The belt cover on the left of an orchard machine is a bent sheet, open at both ends. Design one end plate that serves front and rear: 600 a year.

Datum is the cover's inner top corner, before rounding, seen from behind. The cover's inside runs 230 mm to the right, where it meets the hood, and 305 mm down, with a 16 mm inner radius at the corner. The plate is welded inside it.

At the rear a fixed pulley guard passes through the opening. Its left face is 94 mm to the right of the datum and its top is 16 mm below it; the plate must not touch it. The guard ends 27 mm inside the plate, and just past its edge a belt roller turns. At the front there is no guard: a belt pulley turns 40 mm inside the plate, from 177 mm to the right of the datum as far as the hood, and from 35 to 267 mm below the datum. The plate keeps hands and twigs out of all the opening that the guard doesn't fill, and carries no load.

One plate for both ends means that it must fill the front and still make way for the guard at the rear. The result is a full plate, 230 x 305 mm, with a knock-out panel where the guard passes, laser-cut from 2 mm DC01. It stays flat and needs no bending.

For the rear the panel is cut out before welding, which leaves an upside-down L. Its upright leg is 92 mm wide and its top strip 14 mm deep, so both stop 2 mm short of the guard. That gap absorbs welding error and keeps the sheets from rattling on each other. The strip runs the full 230 mm to the hood and stiffens the cover's open top edge.

The outer corner has the cover's own 16 mm radius, so the plate fits tight for welding all round. The leg goes the full 305 mm down, to the cover's hem. If it stopped 100 mm higher, a hand could pass through the hole, 94 mm wide, and round the guard's edge to the belt roller.

At the front, where no guard stands, the L would leave an opening 138 mm wide and 291 mm high, right in front of the turning pulley. So there the panel stays in. Two slits, 1 mm wide, mark it out, and bridges hold it at three of its corners, so that a push on the fourth can't fold it inward. A plate that nobody has touched is thus always the closed one.

The price is handwork on the 300 rear plates a year: 80 mm of bridges to cut through and file flush, so that the 2 mm gap to the guard stays free. Each panel taken out is 0.63 kg of scrap.

To the right of the cover, below the hood, the front is still open beside the pulley and needs a guard of its own. It is asked of the hood's designer: 107 mm wide, from the cover to the gearbox's side wall, and 308 mm high, from the hood down to the cover's hem, with no gap that lets a finger through. It must also close the gap over the gearbox's lid, 248 mm wide and 48 mm high up to the hood's frame, since a hand can pass through there to the same pulley. Until it is there, a hand can reach the pulley from that side.

The part in build123d (millimetres):

```python
"""Cover end, seen from behind: x runs right from the machine's middle, y up from the ground. The brief's datum is at (-449, 635).
Drawn as for the front; for the rear the panel inside the slits is cut out."""

from build123d import *

SHEET = 2
COVER_X = (-451, -219)
COVER_TOP = 637
COVER_R = 16
COVER_END_HEM = 330  # level with the cover's own hem
SLIT, BRIDGE = 1, 20  # round the knock-out panel
GUARD_X = (-353, -162)


def outline(points, radius=0):
    face = Face(Wire.make_polygon(points))
    if face.normal_at().Z < 0:
        face = Face(Wire.make_polygon(points[::-1]))
    return face.fillet_2d(radius, face.vertices()) if radius else face


def between(x, y, radius=0):
    return outline([(x[0], y[0]), (x[1], y[0]), (x[1], y[1]), (x[0], y[1])], radius)


def pierce(diameter, points):
    add([Face(Wire.make_circle(diameter / 2, Plane((*p, 0)))) for p in points], mode=Mode.SUBTRACT)


def plate(face, thickness, *holes):
    """A flat piece with round holes, given as (diameter, centres)."""
    with BuildPart() as piece:
        with BuildSketch():
            add(face)
            for diameter, centres in holes:
                pierce(diameter, centres)
        extrude(amount=thickness)
    return piece.part


x, top = COVER_X[0] + SHEET, COVER_TOP - SHEET
face = between((x, COVER_X[1]), (COVER_END_HEM, top))
panel_x, panel_top = GUARD_X[0] - 4, top - 14  # 2 clear of the guard
slits = [
    between((panel_x, panel_x + SLIT), (COVER_END_HEM + BRIDGE, panel_top - BRIDGE)),
    between((panel_x + BRIDGE, COVER_X[1] - BRIDGE), (panel_top - SLIT, panel_top)),
]

with BuildPart() as cover_end:
    add(plate(face.fillet_2d(COVER_R, [face.vertices().sort_by_distance((x, top, 0))[0]]), SHEET))
    add([Solid.extrude(slit, (0, 0, SHEET)) for slit in slits], mode=Mode.SUBTRACT)

result = cover_end.part
```
